- Joins the trunk frame of a stepping trainer to one swinging leg, and limits the swing. 400 a year, half for each side; the sides are mirror images.
- Datum: the hip axis, square to the part. x runs rearward, z up.
- Hip axle: 18 mm seat at the datum, welded in.
- Stop dowel on the leg: 12 mm, 26.5 mm below the axis; it reaches 7 mm in from the outer face, the last 1 mm of it chamfered, and must stop at 19° either way.
- Locking pin: 8 mm, 26.5 mm above the axis.
- Front band: two M8 screws at x = −31 and −54, z = 0.
- Rear arm: two M8 screws at x = 113 and 131, z = 0.
- Upright bar: two M6 countersunk screws at x = 20, z = ±9, flush on the outer face, which the leg passes.
- Load: 60 N·m about the axis, taken by the dowel.
- Indoors, wiped down daily.

The dowel has to stop 60 N·m on a 26.5 mm radius, which is 2.26 kN. It bears on 6 mm of the 8 mm plate, so the bearing pressure is 2260 / (12 × 6) = 31 MPa, which S355 carries easily.

Everything lies in one plane, so the plate is laser-cut. It is a 203 × 35 mm strip with two lobes. The lower one reaches 38.5 mm from the axis and leaves 5.7 mm of steel outside the stop slot. The upper one surrounds the pin hole with a 9 mm radius. The slot is 12.6 mm wide for free running. Its centre arc is 36.7° rather than 38°, because the dowel moves 0.3 mm further before it touches each end.

The M6 holes are countersunk from both faces, with about 1.2 mm of straight hole left between the cones. Turned over, the same plate fits the other side, so there is one part to cut and stock. The holes are finished in a jig.

The part in CadQuery (millimetres):

```python
"""Hip plate. Countersunk from both faces, so that one plate serves left and right.

The origin is on the hip axis, at mid-thickness. x runs rearward, y is the brief's z, and z runs along the axis.
Constants that end in _Y and _Z are places in the whole trainer, rearward and up; HIP_Y and HIP_Z are the hip axis there.
"""

from math import cos, radians, sin
import cadquery as cq

HIP_Y, HIP_Z, HIP_SWING = -26, 830, 19
CLEAR = {4: 4.5, 5: 5.5, 6: 6.6, 8: 9}  # clearance holes, ISO 273 medium
LOCK_HOLE = 8.2
PLATE_T, PLATE_H, PLATE_Y = 8, 35, (-90, 113)
AXLE_SEAT_D = 18
STOP_D = 12
STOP_R = 26.5
STOP_SLOT = 12.6
STOP_LOBE = 38.5
LOCK_R = STOP_R
LOCK_LOBE = 9
BAND_SCREW_Y = (-57, -80)
SIDE_BAR_Y = -6
SIDE_BAR_PITCH = 18
ARM_SCREW_Y = 105
DEPTH_STEP = 18
SUNK_HEAD_D = {4: 8.96, 6: 13.44}  # ISO 10642

SIDE_BAR_SCREW_Z = (HIP_Z - SIDE_BAR_PITCH / 2, HIP_Z + SIDE_BAR_PITCH / 2)
PLATE_BOLT_Y = (*BAND_SCREW_Y, ARM_SCREW_Y - DEPTH_STEP, ARM_SCREW_Y)
PLATE_BOLT_HOLES = [(y - HIP_Y, 0) for y in PLATE_BOLT_Y]
PLATE_SUNK_HOLES = [(SIDE_BAR_Y - HIP_Y, z - HIP_Z) for z in SIDE_BAR_SCREW_Z]

slack = (STOP_SLOT - STOP_D) / 2 / radians(STOP_R)


def sweep_of_dowel(width):
    """A slot of this width along the dowel's arc below the hip axis, through the plate's thickness."""
    a, r = radians(HIP_SWING - slack), width / 2
    inner, outer = STOP_R - r, STOP_R + r
    end_x = STOP_R * sin(a) + r * cos(a)
    end_y = -STOP_R * cos(a) + r * sin(a)
    return (
        cq.Workplane("XY")
        .moveTo(-outer * sin(a), -outer * cos(a))
        .threePointArc((0, -outer), (outer * sin(a), -outer * cos(a)))
        .threePointArc((end_x, end_y), (inner * sin(a), -inner * cos(a)))
        .threePointArc((0, -inner), (-inner * sin(a), -inner * cos(a)))
        .threePointArc((-end_x, end_y), (-outer * sin(a), -outer * cos(a)))
        .close()
        .extrude(PLATE_T / 2, both=True)
    )


lock_lobe = (
    cq.Workplane("XY")
    .center(0, LOCK_R / 2)
    .slot2D(LOCK_R + 2 * LOCK_LOBE, 2 * LOCK_LOBE, 90)
    .extrude(PLATE_T / 2, both=True)
)

plate = (
    cq.Workplane("XY")
    .box(PLATE_Y[1] - PLATE_Y[0], PLATE_H, PLATE_T)
    .translate((sum(PLATE_Y) / 2 - HIP_Y, 0, 0))
    .edges("|Z")
    .fillet(1)
    .union(sweep_of_dowel(2 * (STOP_LOBE - STOP_R)))
    .union(lock_lobe)
)
plate = (
    plate.edges("|Z")
    .filter(lambda e: abs(abs(e.Center().y) - PLATE_H / 2) < 0.01 and abs(e.Center().x) < STOP_R)
    .fillet(3)
    .cut(sweep_of_dowel(STOP_SLOT))  # its ends stop the hip
)

plate = plate.faces(">Z").workplane(origin=(0, 0, 0)).hole(AXLE_SEAT_D)
plate = plate.faces(">Z").workplane(origin=(0, 0, 0)).pushPoints([(0, LOCK_R)]).hole(LOCK_HOLE)
plate = plate.faces(">Z").workplane(origin=(0, 0, 0)).pushPoints(PLATE_BOLT_HOLES).hole(CLEAR[8])
for side in (">Z", "<Z"):
    plate = (
        plate.faces(side)
        .workplane(origin=(0, 0, 0))
        .pushPoints(PLATE_SUNK_HOLES)
        .cskHole(CLEAR[6], SUNK_HEAD_D[6], 90)
    )

result = plate
```
